Design the ring that sets the distance between the first two stator discs of a turbomolecular pump and surrounds the rotor row between them. We need 1,500 a year.

Heights start at the first disc's rear face and run away from the inlet.

1. The housing has a 78 mm bore. Its flat shoulder, of 70 mm bore, bears on the first disc at -0.5 mm.
2. Both discs are loose halves, 75.7 mm across and 0.5 mm thick. The first pair is laid on this ring, inlet upward, before the housing is lowered.
3. The second disc's front face is at 9 mm. It lies in the next ring's recess, 76 mm across, whose rim reaches up to 8.5 mm.
4. The stack is clamped with 18.6 kN, which must pass through the discs.
5. Blade tips run at 69 mm diameter.
6. Six notches in each disc, 4 mm wide, reach in to 71 mm diameter. Gas from behind the ring must return through the first disc's notches to its rear side.
7. The ring sees high vacuum.

Two loose disc halves have to stay centred while the housing comes down, and the clamping force must then reach both discs. The ring is turned from 6061-T6, with parallel faces, as its length sets the gaps to the rotor.

A recess 76 mm across holds the first two halves. It is 0.4 mm deep, so the 0.5 mm disc stands 0.1 mm proud and the housing's shoulder presses on the disc, not on the ring. At the other end a 75.9 mm nose enters the next ring's recess. The step behind it stops 0.2 mm short of that ring's rim, so here too the disc takes the load. The seat bears about 18,600 N / 425 mm² = 44 MPa.

The outside is 77.95 mm, to slide into the housing. The 70 mm bore leaves 0.5 mm round the blade tips. At the recess a 0.8 mm chamfer widens the bore to 71.6 mm, which uncovers the inner 0.3 mm of the disc's notches and lets the leaked gas back.

The part in OpenSCAD (millimetres):

```openscad
// Long spacer.

$fn = 360;

INLET_BORE = 70;
STACK_D = 78;
STACK_PLAY = 0.05;
// the next ring's recess, NEST_L deep, takes two disc halves, then this ring's spigot; this ring's own is as wide, but takes only the halves
NEST_D = 76;
NEST_L = 1;
NEST_PLAY = 0.1;
NEST_EDGE = 0.2;
TOP_NEST_L = 0.4;  // leaves the first disc proud for the housing's shoulder
DISC_T = 0.5;
NOTCH_MOUTH = 0.8;
PITCH = 9.5;  // distance from the disc before

nest = TOP_NEST_L;
length = PITCH - DISC_T;
shoulder = PITCH - NEST_L - NEST_EDGE;

bore_r = INLET_BORE / 2;
recess_r = NEST_D / 2;
stack_r = (STACK_D - STACK_PLAY) / 2;
spigot_r = (NEST_D - NEST_PLAY) / 2;

module spacer() {
    rotate_extrude()
        polygon([
            // recess and outer rim
            [recess_r, -nest],
            [stack_r - NEST_EDGE, -nest],
            [stack_r, -nest + NEST_EDGE],
            [stack_r, shoulder],
            // spigot
            [spigot_r, shoulder],
            [spigot_r, length - NEST_EDGE],
            [spigot_r - NEST_EDGE, length],
            // bore, with its chamfered mouth
            [bore_r, length],
            [bore_r, NOTCH_MOUTH],
            [bore_r + NOTCH_MOUTH, 0],
            [recess_r, 0]
        ]);
}

spacer();
```
